In a delivery robot's suspension, this beam joins a drive wheel's axle to a pivot; one works on the right and one on the left, 4,000 a year. Measured from the axle's axis, the pivot lies 80 mm ahead and 4.9 above. It is a 10 mm shoulder screw in two bushes, 12 mm outside and 15 long, whose 1 mm flanges run between posts 34.05 apart. The fixed axle is 17 mm thick with level flats 14 apart, and a bar presses it up from below. A flat steel arm lies 16 mm above the axis, tapped M6 at 17 mm before and behind it and at 54 and 106 ahead. It runs on to a castor 166 mm ahead, which balances the tyre about the pivot. A brake is held by two M4 screws, 38 mm before and behind the axle, on the wheel's side. The tyre pushes up with 125 N at rest and five times that in a jolt; its middle runs 62.4 mm outboard of the beam's.

The pivot, axle, arm and brake all meet in one short beam, so I mill it from 6061-T6 flat bar of 31.75 x 22.2 mm. That width leaves 0.3 mm of side play between the posts, after the two bush flanges.

The axle slot is 17.1 mm wide and open from below. Its roof sits on the upper flat. The lower flat stands 0.8 mm proud of the beam, so the bar clamps the axle and never bottoms on the aluminium.

The 12 mm pivot bore lies at mid-height, with 5.1 mm of metal above and below. A jolt of 625 N at 80 mm gives 50,000 N mm / 2,200 mm³ = 23 MPa there, far below the alloy's yield. The tyre's overhang also twists the beam, with 625 x 62.4 = 39,000 N mm. The weakest place for that is the 9 mm roof over the axle slot: 39,000 / (0.275 x 31.75 x 9²) = 55 MPa of shear, about a third of the 160 MPa at which the alloy yields in shear, even without the arm's help.

Four 6.6 mm holes let M6 screws pass up into the arm. The brake's threads are cut in both flanks, so one piece serves right and left. The slot and screw holes are cut from below, the rest from the flanks.

The model, in CadQuery:

```python
"""Wheel carrier. The beam of a rocker, about the axle's middle. Both flanks are tapped for the brake, so that it serves either side."""

import cadquery as cq

clear = {3: 3.4, 4: 4.5, 5: 5.5, 6: 6.6, 8: 9}  # clearance holes by thread
pitch = {3: 0.5, 4: 0.7, 5: 0.8, 6: 1, 8: 1.25, 10: 1, 22: 1.5}
wheel_d = 168
axle_z = wheel_d / 2
axle_d = 17
axle_flats = 14
brake_screw = 38
castor_h = 100
carrier_w = 31.75
carrier_h = 22.225
carrier_span = (-45, 122)
carrier_low = castor_h - carrier_h
pivot_y = 80
pivot_z = castor_h - carrier_h / 2
clamp_y = 17
arm_screws = (pivot_y - 26, pivot_y + 26)
bush_d = 12


def tapped(body, d, places, depth):
    """A blind thread, and its core hole three pitches deeper."""
    body = body.pushPoints(places).hole(d, depth)
    return body.pushPoints(places).hole(d - pitch[d], depth + 3 * pitch[d])


def carrier_screws():
    return [(0, y) for y in (-clamp_y, clamp_y, *arm_screws)]


low, side = carrier_low - axle_z, carrier_w / 2
carrier = (
    cq.Workplane("XY", origin=(0, carrier_span[0], low))
    .box(carrier_w, carrier_span[1] - carrier_span[0], carrier_h, centered=(True, False, False))
    .cut(
        cq.Workplane("XY", origin=(0, 0, low))
        .box(carrier_w, axle_d + 0.1, axle_flats / 2 - low, centered=(True, True, False))
    )
    .copyWorkplane(cq.Workplane("XY", origin=(0, 0, low + carrier_h)))
    .pushPoints(carrier_screws())
    .hole(clear[6])
)
for s in (-1, 1):
    flank = cq.Workplane(cq.Plane(origin=(s * side, 0, 0), xDir=(0, 1, 0), normal=(s, 0, 0)))
    carrier = (
        carrier.copyWorkplane(flank)
        .pushPoints([(pivot_y, s * (pivot_z - axle_z))])
        .cskHole(bush_d, bush_d + 0.6, 90, depth=side)
    )
    carrier = tapped(carrier.copyWorkplane(flank), 4, [(-brake_screw, 0), (brake_screw, 0)], 9)

result = carrier
```
